A keyboard shelf hangs on the front of a column made of 2 mm steel sheet. People lean on it, and the sheet alone is too weak at the screws. Design the reinforcement that goes inside the column; 120 a year.

Datum: the middle of the column's front sheet, at the height of the shelf bracket's lower edge. The bracket is 47 mm high and has four 5.5 mm holes, 118 mm to either side, at 9 and 38 mm up. The sheet has the same holes. Its inside is flat for 168 mm to either side, where the bends begin.

The worst load is 200 N downward at the shelf's front edge, 200 mm ahead of the sheet. The shelf is screwed on from the front after painting, when the inside is hard to reach. The reinforcement may be welded to the sheet.

Leaning gives 200 N x 200 mm = 40 N m. The bracket pivots on its lower edge, and the upper screws hold it 38 mm higher. They pull with 40,000 / 38 = 1,050 N together, about 530 N each.

A plate behind the sheet spreads that pull. I make it 330 x 100 mm, so it nearly fills the flat width and reaches well above and below the bracket. The load then goes into the column near its stiff bends and not into the middle of the sheet.

It is S235, 5 mm thick. That gives M5 screws one diameter of thread in the plate itself, so nobody has to hold nuts inside. The outline is laser cut, and the four threads are made in a jig. It is welded in before the column is painted.

The model, in FreeCAD:

```python
"""Shelf doubler. Welded inside the column; it spreads the pull of a hand that leans on the shelf.

z counts from the floor: the bracket's lower edge, the brief's datum, is at z = 885. y = 0 is the sheet's inner face.
"""

import FreeCAD as App
import Part
from FreeCAD import Vector

REAR = Vector(0, 1, 0)
DECK_T = 5
BRACKET_SCREWS = [(x, z) for x in (-118, 118) for z in (894, 923)]
DOUBLER, DOUBLER_Z = (330, 100), 908  # behind the shelf's screws

w, h = DOUBLER
doubler = Part.makeBox(w, DECK_T, h, Vector(-w / 2, 0, DOUBLER_Z - h / 2))
corners = [e for e in doubler.Edges if e.BoundBox.YLength > DECK_T / 2]
doubler = doubler.makeFillet(3, corners)

holes = [Part.makeCylinder(5 / 2, DECK_T, Vector(x, 0, z), REAR) for x, z in BRACKET_SCREWS]
doubler = doubler.cut(holes)

result = doubler
Part.show(result)
```
